- Lifts the nose of a flooded pool cleaner: at least 5.5 N net, in water to 3 m deep.
- Datum: deck's underside, depth downward; x rearward, y to the right of the robot's middle.
- Room: 45 deep, x −182 to 9, y 57 to 170; inboard of that, water flows to the pump. The nose wall bulges: it passes (−173, 113) and (−151, 145) at the deck, (−178, 113) and (−157, 145) halfway down, and (−177, 113) and (−149, 145) at the bottom. Ahead of x −105 a track housing stands beyond y 152.
- Two deck pegs hold it, at (−62, 110) and (−125, 105): 7 across, 6.2 at their ends, 31 long.
- Clear these: posts 15.5 across at (−96, 140) and (−5, 140); a plug out to y 62, x −136 to −96; the hexagon it screws to, 22 across flats at (−104, 54), from 40 deep down; deck ribs at y 77 and 91, 14 deep, ahead of x −95; a cross rib at x −96, 3 thick, 18 deep, outboard of y 76; screw heads 5.5 across and 2.4 deep at (−112, 62), (−118, 128) and (−150, 116).
- Yearly: 20,000.

5.5 N of lift needs over half a litre, so the block fills most of the room: 44.5 high on a plan of about 157 cm². After its pockets some 0.65 litre is left, which displaces 6.4 N of water. The 0.9 N over the need must bear the foam's own weight and its squeeze at 3 m, where the water adds 0.3 bar: a soft foam could lose over a fifth of its volume there, and lift only 5 N. So the foam must be a stiff one, such as expanded polypropylene of 60 g/l. It weighs 0.4 N, and leaves 0.5 N, or 8% of the volume, for squeeze and soaked-up water.

It is closed-cell foam, expanded in a shut mould, so every pocket comes with the moulding. The sides lean 1 degree and the corners have a radius of 6.

Two tapered holes, 6.4 at the top, are smaller than the pegs and grip them; no screw is needed. A 17.5 hole lets the front post through with 1 mm all round, and the plan steps back round the rear one. One broad pocket, 14.5 deep, clears both long ribs, and a 6 mm trench, 18.5 deep, clears the cross rib. Two shallow 9 mm recesses take the outer screw heads; the inner side passes clear of the third, and of the plug and its hexagon.

CAD program (build123d, mm):

```python
"""Right float. z runs up from its underside, which lies 45 below the deck's; its top, at 44.5, stays 0.5 clear of the deck."""

import math
from build123d import *

DRAFT = 0.7
POST_XS = (-96, -5, 86)
POST_Y = 140
HANDLE_Y = 84
DECK_RIBS, DECK_RIB, CROSS_RIB = (HANDLE_Y - 7, HANDLE_Y + 7), 14, 18  # they carry the handle to the wall and the front posts
TRIM_SCREWS = ((-118, 128), (-150, 116))
FLOAT_PEGS, FLOAT_Z = ((-62, 110), (-125, 105)), (140.5, 185)
FLOAT_PLAN = ((-180, 68), (-95, 67), (-75, 59), (7, 59), (7, 127), (-16, 127), (-16, 165), (-90, 163), (-105, 151), (-146, 145), (-172, 113))


def peg(d, z0, z1, at=(0, 0), draft=DRAFT):
    """A round boss or core, d across at z0 and narrowing toward z1."""
    plane, height = Plane((*at, z0), x_dir=(1, 0, 0), z_dir=(0, 0, z1 - z0)), abs(z1 - z0)
    return Solid.make_cone(d / 2, d / 2 - height * math.tan(math.radians(draft)), height, plane) if draft else Solid.make_cylinder(d / 2, height, plane)


def polygon(points):
    return Wire.make_polygon([Vector(*p) for p in points])


def faceted(lower, upper):
    """The solid between two polygons whose sides are parallel in pairs."""
    sides = [Face(polygon([a, b, d, c])) for a, b, c, d in zip(lower, lower[1:] + lower[:1], upper, upper[1:] + upper[:1])]
    return Solid(Shell([Face(polygon(lower)), Face(polygon(upper)), *sides]))


def rib(x0, x1, y0, y1, z0, z1, draft=DRAFT):
    (x0, x1), (y0, y1), lean = sorted((x0, x1)), sorted((y0, y1)), abs(z1 - z0) * math.tan(math.radians(draft))
    return faceted(*([(x0 + i, y0 + i, z), (x1 - i, y0 + i, z), (x1 - i, y1 - i, z), (x0 + i, y1 - i, z)] for i, z in ((0, z0), (lean, z1))))


def float_pockets(side):
    """Room for the ribs under the deck."""
    top, x = FLOAT_Z[1] - FLOAT_Z[0], POST_XS[0]
    return [rib(-200, x + 3, side * 50, side * (DECK_RIBS[1] + 3), top, top - DECK_RIB - 0.5, 2), rib(x - 3, x + 3, side * 50, side * 200, top, top - CROSS_RIB - 0.5, 2)]


side = 1

height = FLOAT_Z[1] - FLOAT_Z[0]
with BuildPart() as block:
    with BuildSketch() as plan:
        Polygon(*[(u, side * v) for u, v in FLOAT_PLAN][::side], align=None)
        fillet(plan.vertices(), 6)
    extrude(amount=height, dir=(0, 0, 1), taper=-1)
    add([peg(6.4, height, 12, (u, side * v)) for u, v in FLOAT_PEGS] + [peg(17.5, height, 0, (POST_XS[0], side * POST_Y))], mode=Mode.SUBTRACT)
    add(float_pockets(side) + [peg(9, height, height - 3, (u, side * v), 2) for u, v in TRIM_SCREWS], mode=Mode.SUBTRACT)

result = block.part
```
